Where the propeller shaft leaves an underwater motor, two lip seals (10 × 22 × 6) with a 1.9 mm spacer keep out 6 bar. We need their housing, removable aft without disturbing the motor. Twenty a year.

Datum: the motor's end face, 45 mm across. Its bore is 28 mm. A bearing cap in it ends 4.5 mm ahead of the datum, and the part must back it against 86 N. Six M3 threads lie on a 36.6 mm circle: four on the diagonals hold this part, and two at 90° and 270° hold a zinc ring that sits behind it from 3 to 10.5, 28.3 mm inside and notched 3.5 mm deep in front for the four screws' heads.

Aft, the part carries and centres the propeller's duct: a 25 mm bore starting at 15 mm, with three radial M3 screws at 20.5, at 58.3°, 212.6° and 315.4° from the top toward port. Each screw's metal sleeve needs a flat at 12 mm radius.

The shaft is 10 mm. Silt must not pack behind the outer seal.

Seals and motor must share an axis, so pilot and seal bore are turned in one chucking, from 6061-T6 bar. Hard anodising protects them from sea water. The M3 threads and the seats under the screws' heads are left bare, so that the screws bond the part to the zinc ring.

The 27.86 mm pilot has one O-ring and reaches 4.465 mm into the motor, where its face backs the bearing cap. The seal bore is 14.5 mm deep. Seals and spacer stack to 13.9 mm, and the 0.6 mm left takes their width tolerance, so the seals never hold the 3 mm flange off the motor. Nor does the pilot. The cap lies 4.5 mm in, so a 4.5 mm pilot would leave nothing for tolerance, and one slightly too long would hold the flange off. Each pilot is therefore turned 0.02 to 0.05 mm shorter than the depth measured from the motor's end face to the cap; the model has 0.035 mm. The cap can move no further than that before the pilot stops it. The coating grows equally on the pilot's face and the flange's front, so it leaves this length as turned.

Behind the flange a 28 mm neck passes through the zinc ring. The nose is turned to 24.93 mm and coated to 24.97, which centres the duct's 25 mm bore. Three milled flats give the sleeves metal to stand on, and the M3 holes there can run through, because they lie on the wet side.

Inside, the nose has a 13 mm bore round the shaft. Two 3 mm holes just behind the seal bore's floor let water rinse out silt.

CAD program (CadQuery, mm):

```python
"""Seal housing, built about z, which runs aft: the motor's end face is at z = 443, +x is up and +y is to port.

The strut ring is the piece that carries the duct; the 25 mm bore is its own.
"""

import math
import cadquery as cq


def polar(r, angle):
    return r * math.cos(math.radians(angle)), r * math.sin(math.radians(angle))


CLEARANCE = {2: 2.4, 2.5: 2.9, 3: 3.4, 4: 4.5, 5: 5.5}
SLIP = 0.03  # off the diameter of a shaft that slides into a reamed or bored hole
ANODISE_UM = 40  # hard anodising, which covers every land, groove and bore that seals; half of it grows outward
COAT = ANODISE_UM / 2000
PILOT_PLAY = 0.06  # of a sealed spigot in its bore, both anodised
PILOT = PILOT_PLAY + 4 * COAT  # off the diameter of a sealed spigot, as turned
HOUSING_PLAY = 0.01
EDGE = 0.3  # broken edge
GLAND = {3: (2.55, 4), 2: (1.65, 2.65), 1.8: (1.5, 2.4), 1.5: (1.2, 2)}  # O-ring cord: depth and width of its groove, as turned; anodised, they squeeze 16 to 23%
PILOT_CORD = 1.5
DIAGONALS = [45 + 90 * k for k in range(4)]
BULKHEAD_X = (374, 383.5)
MOTOR_BEARING = (10, 22, 6, 13.8)  # 6900
MOTOR_BEARINGS_X = (BULKHEAD_X[1] - MOTOR_BEARING[2], 430)
MOTOR_FLANGE_T = 3
MOTOR_END = 443
NECK_R, NOSE_X, NOSE_D, NOSE_BORE_D = 14, (458, 472), 25, 13
NOSE_R = (NOSE_D - SLIP) / 2 - COAT  # the strut ring is reamed to it, which centres the duct on the propeller
NOSE_FLAT_R, NOSE_FLAT_X = 12, 460.5  # three flats, on which the strut ring's sleeves stand
SEAT_END_X = MOTOR_BEARINGS_X[1] + MOTOR_BEARING[2]
BEARING_CAP_T = 2.5
CAP_GAP = 0.035  # the pilot stops so far short of the bearing cap, so that the flange seats; 0.02 to 0.05 under the depth measured in each motor
SEAL_PILOT_D, SEAL_FLANGE_R, SEAL_SCREW_R, SEAL_GROOVE_X = 28, 22, 18.3, 439.7
LIP_SEAL_W = 6
SEAL_SPACER_T = 1.9
SEAL_FACE_X, LIP_SEAL_ROOM = SEAT_END_X + BEARING_CAP_T + CAP_GAP, 0.3  # DIN 3760: the bore is so much deeper than each seal is wide, so the seals never hold the flange off the motor
LIP_SEALS_X = [SEAL_FACE_X + 2 * LIP_SEAL_ROOM + k * (LIP_SEAL_W + SEAL_SPACER_T) for k in range(2)]
ANODE_ANGLES = [90, 270]
RINSE_X, RINSE_D, RINSE_ANGLES = 455.4, 3, (0, 180)  # silt and salt wash out from behind the outer seal
STRUTS = 7
STRUT_FIRST = 84
NOSE_SCREW_X = 463.5
NOSE_ANGLES = [STRUT_FIRST + (k - 0.5) * 360 / STRUTS for k in (0, 3, 5)]  # midway between struts


def stepped(steps, end):
    """The corners of a stepped bore."""
    return [corner for (r, z0), z1 in zip(steps, [z for _, z in steps[1:]] + [end]) for corner in ((r, z0), (r, z1))]


MOTOR_BORE_R = (MOTOR_BEARING[1] + HOUSING_PLAY) / 2
SEAL_PILOT_R = (SEAL_PILOT_D - PILOT) / 2
SEAL_FLOOR_X = LIP_SEALS_X[1] + LIP_SEAL_W
GROOVE_DEPTH, GROOVE_W = GLAND[PILOT_CORD]
SEAL_HOUSING_OUTSIDE = [
    (SEAL_PILOT_R - 0.4, SEAL_FACE_X),
    *stepped(
        [
            (SEAL_PILOT_R, SEAL_FACE_X + 0.7),
            (SEAL_PILOT_D / 2 - GROOVE_DEPTH, SEAL_GROOVE_X),  # O-ring groove
            (SEAL_PILOT_R, SEAL_GROOVE_X + GROOVE_W),
            (SEAL_FLANGE_R, MOTOR_END),
            (NECK_R, MOTOR_END + MOTOR_FLANGE_T),
            (NOSE_R, NOSE_X[0]),
        ],
        NOSE_X[1] - 1,
    ),
    (NOSE_R - 1, NOSE_X[1]),
]
SEAL_BORE_R = MOTOR_BORE_R + COAT
SEAL_HOUSING_INSIDE = [(SEAL_BORE_R + EDGE, SEAL_FACE_X), *stepped([(SEAL_BORE_R, SEAL_FACE_X + 0.7), (NOSE_BORE_D / 2, SEAL_FLOOR_X)], NOSE_X[1])]


def radial(r, z, angle):
    """A workplane facing outward from the axis, with its x along z."""
    return cq.Workplane(cq.Plane(origin=(*polar(r, angle), z), xDir=(0, 0, 1), normal=(*polar(1, angle), 0)))


housing = (
    cq.Workplane("XZ")
    .polyline([*SEAL_HOUSING_OUTSIDE, *reversed(SEAL_HOUSING_INSIDE)])
    .close()
    .revolve(360, (0, 0), (0, 1))
)

flange_holes = (
    cq.Workplane("XY", origin=(0, 0, MOTOR_END))
    .pushPoints([polar(SEAL_SCREW_R, a) for a in DIAGONALS + ANODE_ANGLES])
    .circle(CLEARANCE[3] / 2)
    .extrude(MOTOR_FLANGE_T)
)
housing = housing.cut(flange_holes)

for a in NOSE_ANGLES:
    flat = radial(NOSE_FLAT_R, NOSE_FLAT_X, a).box(NOSE_X[1] - NOSE_FLAT_X, NOSE_D, 1, centered=(False, True, False))
    housing = housing.cut(flat)

for a in RINSE_ANGLES:
    housing = housing.cut(radial(0, RINSE_X, a).circle(RINSE_D / 2).extrude(NECK_R + 1))

for a in NOSE_ANGLES:
    housing = housing.cut(radial(0, NOSE_SCREW_X, a).circle(3 / 2).extrude(NOSE_R + 1))  # M3, on the wet side of the seals

result = housing
```
